- Holds the servo that turns a robot's torso through a pair of gears, and lets the fitter set their mesh.
- Datum: top of the steel base plate z = 0, waist axis x = y = 0.
- Servo output axis: x = 45, parallel to the waist axis, adjustable ±1 along x.
- Servo case: x 35 to 75, 20 wide, from z = −2.6 upward. Its lugs rest at z = 14.3, with holes at x = 31 and 79, y = ±5, for M3.
- The lead leaves the case end at x = 35, 0.4 above the plate, and runs toward the waist axis.
- Base plate: M3 threads, 3 deep, at (55, ±28), and a window for the servo case, x 31 to 79 and 22 wide.
- A neighbouring stand fills z 0 to 3.6 within 46.5 of the waist axis, except within 26 of the servo axis.
- Load: up to 0.8 N·m about the servo axis, and 36 N at the gear teeth.
- Indoors; 50 a year.

The load is small: 0.8 N·m over lug holes 48 mm apart is 16.7 N at each end. The 36 N at the teeth also pushes the servo's axis sideways, 34 mm from the far holes, which adds 36 × 34 / 48 = 25.5 N at the end nearer the waist: 42 N there. Printed ABS carries that, and fifty a year would not pay for a mould.

The body is a 58.6 × 26 mm block round a pocket with 0.3 mm of play. The 9 mm end pillars leave room for four M3 inserts, in holes 7 mm deep, under the servo's lugs. Body and ears stay clear of the stand through the whole slide.

Two ears reach out to the plate's threads. Their slots are 2 mm longer than wide, which gives the ±1 mm for the mesh. Ears of 4.5 mm and a 0.5 mm washer leave exactly 3 mm of an M3×8 screw in the plate.

A groove down the pocket's end lets the servo drop in with its lead attached, and an arch at the bottom lets the lead out. The piece prints on its base, without supports.

The model, in build123d:

```python
"""Servo mount. x = y = 0 is the waist axis; z = 0 is the underside of the base plate's feet, so the plate's top lies at z = 4.5."""

from build123d import *

GAP = 0.3
CLEAR = {2: 2.4, 2.5: 2.9, 3: 3.4, 4: 4.5}  # ISO 273 clearance holes
INSERT_DEPTH = {2.5: 5.5, 3: 7}
BOSS_D = 10
SERVO_X, SERVO_W, SERVO_H = (-10, 30), 20, 25.4  # standard servo, low profile: case about its shaft
SERVO_LUG_Z = (-8.5, -6)
SERVO_HOLES = [(x, y) for x in (-14, 34) for y in (-5, 5)]  # standard servo pattern, 48 x 10
LEAD_SLOT = (4, 3)  # width and depth of the slot in which lead and grommet pass a servo's seat
FOOT_H = 1.5
PLATE_T = 3
PLATE_TOP = FOOT_H + PLATE_T
WAIST_MODULE = 1.5
WAIST_TEETH = 30
WAIST_CENTRES = WAIST_MODULE * WAIST_TEETH
WAIST_SERVO_Z = FOOT_H + 0.4 + SERVO_H  # the servo stands in a window of the plate
MOUNT_X, MOUNT_HALF, MOUNT_PILLAR = WAIST_CENTRES + sum(SERVO_X) / 2, 13, 9
MOUNT_SCREWS, MOUNT_EAR_T, MOUNT_SLIDE = [(MOUNT_X, -28), (MOUNT_X, 28)], 4.5, 1  # the mount slides this far each way, to set the gears' mesh
LEAD_GATE = (5, 9)
ADD = Mode.ADD
CUT = Mode.SUBTRACT


def shifted(spots, by):
    return [(u + by[0], v + by[1]) for u, v in spots]


def span(half, mid=0):
    return mid - half, mid + half


def pull(sketch, axis, start, end, mode=ADD):
    """Extrudes a flat sketch along an axis. Its two coordinates are y z, x z or x y."""
    plane, way = {"x": (Plane.YZ.offset(start), (1, 0, 0)), "y": (Plane.XZ.offset(-start), (0, 1, 0)), "z": (Plane.XY.offset(start), (0, 0, 1))}[axis]
    extrude((plane * sketch).faces(), amount=end - start, dir=way, mode=mode)


def rounds(axis, spots, d, start, end, mode=ADD):
    with BuildSketch() as sketch:
        with Locations(*spots):
            Circle(d / 2)
    pull(sketch.sketch, axis, start, end, mode)


def holes(axis, spots, d, start, end):
    rounds(axis, spots, d, start, end, CUT)


def insert_holes(axis, spots, size, face, way, play=0):
    holes(axis, spots, size + 1 + play, face, face + way * INSERT_DEPTH[size])


def block(x, y, z, mode=ADD):
    with Locations((sum(x) / 2, sum(y) / 2, sum(z) / 2)):
        Box(abs(x[1] - x[0]), abs(y[1] - y[0]), abs(z[1] - z[0]), mode=mode)


def windows(spans, radius):
    """A flat sketch of rounded rectangles, each given by its two spans."""
    with BuildSketch() as sketch:
        for u, v in spans:
            with Locations((sum(u) / 2, sum(v) / 2)):
                RectangleRounded(u[1] - u[0], v[1] - v[0], radius)
    return sketch.sketch


def slots_at(spots, length, width, turn=0):
    with BuildSketch() as sketch:
        with Locations(*spots):
            SlotOverall(length, width, rotation=turn)
    return sketch.sketch


lug_z, half = WAIST_SERVO_Z + SERVO_LUG_Z[0], (SERVO_X[1] - SERVO_X[0]) / 2 + GAP
with BuildPart() as mount:
    with BuildSketch() as base:
        with Locations((MOUNT_X, 0)):
            RectangleRounded(2 * (half + MOUNT_PILLAR), 2 * MOUNT_HALF, 3)
    pull(base.sketch, "z", PLATE_TOP, lug_z)
    pull(windows([(span(BOSS_D / 2 + MOUNT_SLIDE, MOUNT_X), span(MOUNT_SCREWS[1][1] + BOSS_D / 2))], 3), "z", PLATE_TOP, PLATE_TOP + MOUNT_EAR_T)
    pull(slots_at(MOUNT_SCREWS, CLEAR[3] + 2 * MOUNT_SLIDE, CLEAR[3]), "z", PLATE_TOP, PLATE_TOP + MOUNT_EAR_T, CUT)
    block(span(half, MOUNT_X), span(SERVO_W / 2 + GAP), (PLATE_TOP, lug_z), CUT)
    block((0, MOUNT_X), span(LEAD_GATE[0] / 2), (PLATE_TOP, LEAD_GATE[1]), CUT)
    pull(slots_at([(WAIST_CENTRES + SERVO_X[0], 0)], 2 * LEAD_SLOT[1], LEAD_SLOT[0]), "z", PLATE_TOP, lug_z, CUT)
    insert_holes("z", shifted(SERVO_HOLES, (WAIST_CENTRES, 0)), 3, lug_z, -1)

result = mount.part
```
